Both front wheels of a wheelchair turn on one fixed axle under the footplate. Four cast saddles of 10 mm radius, each 22 mm wide, hold it with U-bolts at 55 and 160 mm to each side of the middle. Each wheel brings two ball bearings, 15 × 32 × 9 mm, side by side from 239 to 257 mm out, and their inner rings must be clamped from the end by an M8 screw and washer. A drop from a kerb puts 3.4 kN on one wheel, 248 mm out. Road water and salt reach the axle. One is needed per chair, 2,000 a year.

The worst bending is at the outer saddle's edge, 171 mm from the middle: 3,400 N × 77 mm / 785 mm³ = 333 MPa. Cold-drawn C45 yields at about 420 MPa, so a solid 20 mm bar holds, with little to spare; a tube of that diameter would see more. For the same reason no hole crosses the bar, and the U-bolts alone grip it.

The bar keeps its drawn surface between the wheels. Only the ends are turned, to 14.98 mm for the bearings, and the step at 239 mm is their shoulder. At that step the bending arm is only 9 mm, so the thinner end is not the weak place.

Each end stops 0.2 mm short of the outer bearing, so the washer presses on the ring and not on the axle. An M8 thread 18 mm deep takes the screw. Zinc protects the steel.

CAD program (FreeCAD, mm):

```python
"""Front axle."""

import FreeCAD as App
import Part
from FreeCAD import Vector

AXLE_D = 20
FRONT_Y = 248

SIDES = (-1, 1)

TAP_DRILL = {3: 2.5, 4: 3.3, 5: 4.2, 6: 5, 8: 6.8, 10: 8.5}


def end_taps(half, d, tap):
    """The tapped holes in both ends of a shaft. Threads stand at their major diameter."""
    core, depth = TAP_DRILL[d] / 2, tap + 5
    tools = []
    for s in SIDES:
        along = Vector(0, 0, -s)
        thread = Part.makeCylinder(d / 2, tap, Vector(0, 0, s * half), along)
        wall = Part.makeCylinder(core, depth, Vector(0, 0, s * half), along)
        tip = Part.makeCone(core, 0, 0.6 * core, Vector(0, 0, s * (half - depth)), along)
        tools.append(thread.multiFuse([wall, tip]).removeSplitter())
    return tools


HUB_Y = FRONT_Y - 9
AXLE_END = HUB_Y + 17.8

shaft = Part.makeCylinder(AXLE_D / 2, 2 * HUB_Y, Vector(0, 0, -HUB_Y))
ends = []
for s in SIDES:
    along = Vector(0, 0, s)
    ends.append(Part.makeCylinder(7.49, AXLE_END - 0.6 - HUB_Y, Vector(0, 0, s * HUB_Y), along))
    ends.append(Part.makeCone(7.49, 6.9, 0.6, Vector(0, 0, s * (AXLE_END - 0.6)), along))
part = shaft.multiFuse(ends).removeSplitter()

for tool in end_taps(AXLE_END, 8, 18):
    part = part.cut(tool)

result = part.removeSplitter()
Part.show(result)
```
